Two battery packs lie side by side in a pod on the flank of a tracked robot that bumps down stairs. A support at each end of the packs has to stop them rattling.

- Pod inside: 125 mm wide, 130 mm high, open from the outer side.
- Pod floor and roof: recessed 6 mm deep from 17 to 59 mm and from 87 to 111 mm off the inner wall, as far as 78 mm from mid-length.
- Foam pads 8 mm thick fill the gaps between the packs' ends and the pod's ends, and hold the packs lengthwise.
- Drive pack: 62 wide x 58 high x 160 mm long, 1.25 kg.
- Logic pack: 26 wide x 48 high x 160 mm long, 0.40 kg.
- Both packs have their sockets on top, the outermost 53 mm from mid-length and 6 mm wide. The leads need 45 mm of free height above the packs.
- Packs must come out without tools once the pod is open, and mustn't be scratched or dented.
- Eight supports a year, all alike.

Rattling and dents both point to something soft that fills the pod, so each support is a slab of foam, 125 x 130 mm with 8 mm corners. It needs no fixing. At this number laser cutting is the obvious process: a flat outline and no tool.

Two rectangular openings take the packs. Each is 1 mm smaller than its pack both ways, so the foam grips all round. As the slabs close round the packs, all of them slide out of the pod's open side together by hand, and the slabs then pull off the packs' ends.

The slab is 20 mm thick. Fitted over the last 20 mm of the packs, it ends 60 mm from mid-length and leaves the socket at 53 mm free.

Both openings sit low, with their centres 26 mm below the pod's. That keeps the weight down and leaves over 60 mm above the packs for leads. At least 10 mm of foam remains under and beside each pack, and 11 mm between them.

The foam has to be firm, because the floor's recesses leave little to carry it. Under each end of the drive pack that is 20 x 20 + 42 x 2 = 484 mm², and 6.1 N on it makes 13 kPa. Under the logic pack it is 3 x 20 + 23 x 2 = 106 mm², and 2.0 N makes 19 kPa. Soft upholstery foam goes flat at a few kPa, and the packs would rattle. Bumps on stairs add to this: at three times the weight, it is some 38 and 56 kPa. Order closed-cell polyethylene foam of about 60 kg/m³, which gives by a quarter of its thickness only at some 80 kPa. The three is an assumption, so drive the first robot down stairs and check that the packs stay tight.

The model, in FreeCAD:

```python
"""Pack cradle.

x runs outward from the robot's middle, and the pod's inner wall is at x = 135.
y is up from the pod's mid-height, and z runs along the packs from the slab's middle.
"""

import FreeCAD as App
import Part
from FreeCAD import Vector

WALL_OUT = 135
POD_Y = 65
POD_OUT = 260
BIG_PACK, SMALL_PACK = (160, 58, 62), (160, 48, 26)
PACKS_AT = ((0, -26, 182), (0, -26, 236))
CRADLE_T = 20

cradle = Part.makeBox(POD_OUT - WALL_OUT, 2 * POD_Y, CRADLE_T, Vector(WALL_OUT, -POD_Y, -CRADLE_T / 2))
corners = [e for e in cradle.Edges if e.BoundBox.ZLength > CRADLE_T / 2]
cradle = cradle.makeFillet(8, corners)

for (_, height, width), (_, y, z) in zip((BIG_PACK, SMALL_PACK), PACKS_AT):
    corner = Vector(z - (width - 1) / 2, y - (height - 1) / 2, -CRADLE_T)
    cradle = cradle.cut(Part.makeBox(width - 1, height - 1, 2 * CRADLE_T, corner))

result = cradle
Part.show(result)
```
